Front of a type 2 female connector (IEC 62196-2) for 32 A at 400 V. It enters the car's inlet and insulates seven contacts.

- Datum: connector axis, y up; z forward from the handle's shoulder. Rim at z = 37.5.
- Outside 63 mm, flat at y = 24.5. Well 51.8 mm, flat at 18.9, 35.5 deep.
- Tubes 13.8 mm at (0, 0), (±16, 0), (±8, -13.9); 9.3 mm at (±8, 11.2). They end at z = 29.5.
- Locking windows 11.5 x 6 mm at z = 27: top and both sides.
- Contacts for 6 and 3 mm pins: sleeves 8 and 4 mm, up to z = 28; collars 10 and 6.5 mm, behind z = 0, with O-rings 11 and 7.5 mm outside.
- Handle: 48.2 mm bore, 3.2 mm keyways at both sides, 45 x 2 O-ring.
- Retainer at z = -9: 2.9 mm tapping screws at (0, ±19) reach 6 mm in, 100 N each.
- Rain; 1 m drop.
- 20,000 a year.

The standard fixes most of what the car touches, so my choices lie in the bores and the rear. Glass-filled PA6 takes the screws, and one injection moulding forms all seven tubes. The 1 m drop has to be tested. Three slides make the locking windows.

The well needs draft to leave the mould. It runs from 52.1 mm at the rim to 51.5 mm at the floor, either side of the nominal 51.8.

Stepped core pins form each bore. A power sleeve has 8.9 mm at its root, which stops the 10 mm collar, and the last 1.2 mm of the tube narrows to 6.8 mm for the pin. The rear mouths flare to 11.1 and 7.6 mm, so the O-rings enter without being cut.

Behind the shoulder, a 48 mm spigot steps down to 45 mm for the handle's O-ring, which the bore squeezes from 2 to 1.6 mm. Two 3 mm keys stop the nose turning.

Each screw loads its thread by 100 / (π x 2.9 x 6) = 1.8 MPa.

The model, in CadQuery:

```python
"""Nose, turned half a turn about z from the brief's datum: -y is its upper side."""

import math
import cadquery as cq

DRAFT = 1
NOSE_D, NOSE_FLAT, NOSE_L, WELL_D, WELL_FLAT, WELL_L, TUBE_END = 63, 24.5, 37.5, 51.8, 18.9, 35.5, 29.5
LIVE_PINS = {"N": (-16, 0), "L1": (16, 0), "L2": (8, 13.9), "L3": (-8, 13.9)}
POWER_PINS = {"PE": (0, 0), **LIVE_PINS}
PILOT_PINS = {"CP": (8, -11.2), "PP": (-8, -11.2)}  # flat up, the face reads CP PP / L1 PE N / L2 L3
POWER = dict(pin=6, tube=13.8, sleeve=8, collar=10)
PILOT = dict(pin=3, tube=9.3, sleeve=4, collar=6.5)
SPIGOT_D = 48
SPIGOT_L = 9
SEAL_D = 45
SEAL_L = 2.7
RIB = 2.5
NOSE_SCREWS = [(0, -19), (0, 19)]


def pegs(places, z, d, length, draft, way=1, bevel=0):
    """Round bosses or cored holes, d across where they start at z; a negative draft widens them.

    They run up, or down with way=-1; bevel chamfers the upper end.
    """
    start, along = cq.Vector(0, 0, 0), cq.Vector(0, 0, way)
    if draft:
        end = d / 2 - length * math.tan(math.radians(draft))
        peg = cq.Solid.makeCone(d / 2, end, length, start, along)
    else:
        peg = cq.Solid.makeCylinder(d / 2, length, start, along)
    if bevel:
        peg = cq.Workplane(obj=peg).faces(">Z").edges().chamfer(bevel).val()
    return (
        cq.Workplane("XY", origin=(0, 0, z))
        .pushPoints(list(places))
        .eachpoint(lambda loc: peg.moved(loc), True)
    )


def turned(*points):
    return cq.Workplane("XZ").polyline(points).close().revolve(360, (0, 0, 0), (0, 1, 0))


def flatted(d, flat, r):
    """The type 2 outline: a circle with a flat on its upper side."""
    return (
        cq.Sketch()
        .circle(d / 2)
        .push([(0, -flat - d / 2)])
        .rect(d, d, mode="s")
        .reset()
        .vertices("<Y")
        .fillet(r)
        .reset()
    )


def lock_windows():
    """Windows for the car's locking pin: in the flat, and on each side."""
    outline = cq.Sketch().rect(11.5, 6).vertices().fillet(1).reset()
    windows = []
    for way, inside in (((0, -1, 0), WELL_FLAT - 1), ((1, 0, 0), WELL_D / 2 - 1), ((-1, 0, 0), WELL_D / 2 - 1)):
        windows.append(
            cq.Workplane(cq.Plane((0, 0, NOSE_L - 10.5), (0, 0, 1), way))
            .workplane(offset=inside)
            .placeSketch(outline)
            .extrude(50, taper=-DRAFT)
        )
    return windows


def well():
    return (
        cq.Workplane("XY", origin=(0, 0, NOSE_L))
        .placeSketch(flatted(WELL_D + 0.3, WELL_FLAT + 0.2, 4))
        .extrude(-WELL_L, taper=0.5)
    )


floor = NOSE_L - WELL_L
p = (
    cq.Workplane("XY")
    .placeSketch(flatted(NOSE_D, NOSE_FLAT, 10))
    .extrude(NOSE_L, taper=0.5)
    .faces(">Z")
    .edges()
    .fillet(1.5)
    .cut(well())
)
for window in lock_windows():
    p = p.cut(window)
p = p.union(
    turned(
        (20.3, 0),
        (SPIGOT_D / 2, 0),
        (SPIGOT_D / 2 - 0.1, SEAL_L - SPIGOT_L),
        (SEAL_D / 2, SEAL_L - SPIGOT_L),
        (SEAL_D / 2, -SPIGOT_L),
        (20.5, -SPIGOT_L),
    )
)
keys = (  # keys against turning
    cq.Workplane("XY")
    .pushPoints([(-(SPIGOT_D + 2) / 2, 0), ((SPIGOT_D + 2) / 2, 0)])
    .rect(5, 3)
    .extrude(-RIB)
)
p = p.union(keys)
p = p.union(pegs(NOSE_SCREWS, -SPIGOT_L, 6.6, SPIGOT_L, -0.5))
for pins, c in ((POWER_PINS.values(), POWER), (PILOT_PINS.values(), PILOT)):
    p = (
        p.union(pegs(pins, floor, c["tube"], TUBE_END - floor, 0.5, bevel=0.8))
        .union(pegs(pins, 0, c["collar"] + 2.9, SPIGOT_L, 0.5, way=-1))
        .cut(pegs(pins, 0, c["collar"] + 0.3, SPIGOT_L, -0.5, way=-1))
        .cut(pegs(pins, -SPIGOT_L, c["collar"] + 1.1, 1.5, 20))  # lead-in for the O-ring
        .cut(pegs(pins, 0, c["sleeve"] + 0.9, TUBE_END - 1.2, 0.5))
        .cut(pegs(pins, 0, c["pin"] + 0.8, TUBE_END, 0))
    )
p = p.cut(pegs(NOSE_SCREWS, -SPIGOT_L, 2.4, SPIGOT_L, 0))

result = p
```
